In a small air gripper a drive head sits on the end of a 5 mm piston rod, and one screw must clamp the two together and also guide them at the top. From the drive head's top face, its 3.2 mm bore runs down to the rod's end at 5.3 mm, where an M3 thread goes 6 mm deeper; above, a fixed bridge with an 8 mm bore lies between 2.9 and 5.3 mm. The set moves 0.5 mm down and 2.3 mm up, with up to 47 N sideways at the bridge and 61 N pulling on the screw. It is greased, works in dry air and is tightened from above; the yearly need is 500.

The screw's own head can be the upper guide, which saves a separate piece. At 7.97 mm across it slides in the 8 mm bore, and at 4.8 mm high it stays in the bridge at both ends of travel. At the lowest point about 1.2 mm still bears, so the pressure is 47 / (8 × 1.2) = 4.9 MPa.

A guide must run true to the rod. The shank is therefore 3.17 mm across for the first 3.6 mm, a close fit in the drive head's bore, and then tapers to M3. Five millimetres of thread enter the rod.

It is turned from tempered 42CrMo4, with guide and shank in one chucking so that they share an axis, and then nickel plated. The 4 mm hexagon socket is 2.3 mm deep.

The part in CadQuery (millimetres):

```python
"""Head screw. Fitted screw that clamps the drive head on the rod; its head slides in the bridge as the upper guide. z = 0 is the underside of its head."""

import math
import cadquery as cq

M3 = (3, 0.5)
DRILL_POINT = 140
LEAD = 0.3  # lead-in chamfer
BREAK = 0.2  # small edge break
RUNNING_PLAY = 0.03  # comes off the shaft
BODY_H = 48
GUIDE_D = 8
PIVOT_X, PIVOT_Z = 12.5, 43
FORK_ANGLE = 30
SOCKET_PILOT, SOCKET_CHIP_ROOM = 0.1, 0.3  # a broach's pilot hole: over the flats, past the floor
ROLLER_X = 5
HEAD_R = 2.8
HEAD_TOP = 4
ROD_SOCKET_L = 1.5  # the rod's end centres the head
TOP_SCREW_D, TOP_SCREW_SUNK = GUIDE_D - RUNNING_PLAY, 0.5
TOP_KEY, TOP_KEY_DEPTH = 4, 2.3
TOP_THREAD_L = 5  # in the rod
HEAD_BORE, TOP_SHANK_L, TOP_TAPER_L = 3.2, 3.6, 0.5  # H7, and the screw's fitted shank in it


def tan(degrees):
    return math.tan(math.radians(degrees))


ARM = PIVOT_X - ROLLER_X
ROLLER_Z = PIVOT_Z - ARM * tan(FORK_ANGLE)
HEAD_H = HEAD_R + HEAD_TOP
HEAD_GRIP = HEAD_H - ROD_SOCKET_L
TOP_SCREW_Z = ROLLER_Z + HEAD_TOP
TOP_SCREW_H = BODY_H - TOP_SCREW_SUNK - TOP_SCREW_Z


def turned(*points):
    """A turned piece, from its half section through (radius, z) points."""
    return cq.Workplane("XZ").polyline(points).close().revolve(360, (0, 0), (0, 1))


def socket_pilot(key, depth, z):
    """The hole that a hexagon socket is broached in, down from z, with its lead-in and drill point."""
    radius = (key + SOCKET_PILOT) / 2
    floor = z - depth - SOCKET_CHIP_ROOM
    return turned(
        (0, z), (radius + BREAK, z), (radius, z - BREAK), (radius, floor),
        (0, floor - radius / tan(DRILL_POINT / 2)))


head, thread = TOP_SCREW_D / 2, M3[0] / 2
shank, tip = (HEAD_BORE - RUNNING_PLAY) / 2, -HEAD_GRIP - TOP_THREAD_L
screw = turned(
    (0, TOP_SCREW_H), (head - BREAK, TOP_SCREW_H), (head, TOP_SCREW_H - BREAK),
    (head, LEAD), (head - LEAD, 0), (shank, 0), (shank, -TOP_SHANK_L),
    (thread, -TOP_SHANK_L - TOP_TAPER_L), (thread, tip + LEAD), (thread - LEAD, tip), (0, tip))
socket = (
    cq.Workplane("XY", origin=(0, 0, TOP_SCREW_H))
    .transformed(rotate=(0, 0, 30))
    .polygon(6, TOP_KEY, circumscribed=True)
    .extrude(-TOP_KEY_DEPTH)
)

result = screw.cut(socket_pilot(TOP_KEY, TOP_KEY_DEPTH, TOP_SCREW_H)).cut(socket)
```
